A servo reads its output angle with a potentiometer directly below the output shaft. This part joins the two shafts, and any play in it becomes an error in position.

- Lower shaft: 1.8 mm, with a flat leaving 1.3 mm across, 1.8 mm long.
- Upper shaft: 2.97 mm, with a flat leaving 2.4 mm across, 1.7 mm long.
- The ends of the shafts are 0.2 mm apart on one axis, and both flats face the same way at mid-travel.
- The part turns inside a 5.0 mm bore, between the shoulders where the flats end, 3.7 mm apart.
- It is fitted to the lower shaft first, then pushed blind onto the upper one. It must not be possible to fit it half a turn out.
- It carries only the potentiometer's friction, through ±90°. 100,000 a year.

Play is the enemy here, so both holes are made slightly too small for their shafts: 0.03 mm on the round and 0.07 mm across the flat. Acetal is springy enough to give way as the shafts go in and then keeps hold of the flats. At this volume a moulded sleeve is also the cheap answer.

Each hole is a D, so each shaft enters in one position only. The lower hole is 1.8 mm deep and the upper one 1.7 mm. They meet at a step, where the pins from the two halves of the mould can meet too.

The sleeve is 3.5 mm long, against 3.7 mm between the shafts' shoulders, so it cannot work its way off either shaft. Its 4.6 mm outside leaves 0.2 mm all round in the bore and a wall of about 0.8 mm round the larger hole. A 0.3 mm chamfer at the top guides the blind push.

The part in CadQuery (millimetres):

```python
"""Coupling. Sleeve with two D-holes, a light press fit on the potentiometer's shaft below and the output's stub above; each goes in one way only.
It is captive between the shoulders of their flats"""

import math

import cadquery as cq

entry = 0.3
bush_bore = 3
stub_d = bush_bore - 0.03
stub_flat = 2.4
pot_shaft_d = 1.8
pot_shaft_flat = 1.3
pot_flat_l = 1.8
coupling_d = 4.6
coupling_h = 3.5
coupling_tight, flat_tight = 0.03, 0.07  # no play is left on the flats


def flatted(z, d, across):
    """A round with one flat toward +X, at height z."""
    x = across - d / 2
    y = math.sqrt((d / 2) ** 2 - x**2)
    return (
        cq.Workplane("XY", origin=(0, 0, z))
        .moveTo(x, -y)
        .lineTo(x, y)
        .threePointArc((-d / 2, 0), (x, -y))
        .close()
    )


result = (
    cq.Workplane("XY")
    .circle(coupling_d / 2)
    .extrude(coupling_h)
    .cut(flatted(0, pot_shaft_d - coupling_tight, pot_shaft_flat - flat_tight).extrude(pot_flat_l))
    .cut(flatted(pot_flat_l, stub_d - coupling_tight, stub_flat - flat_tight).extrude(coupling_h))
    .faces(">Z")
    .edges(
        cq.selectors.BoxSelector(
            (-bush_bore / 2, -bush_bore / 2, coupling_h - entry),
            (bush_bore / 2, bush_bore / 2, coupling_h + entry),
            boundingbox=True,
        )
    )
    .chamfer(entry)
)
```
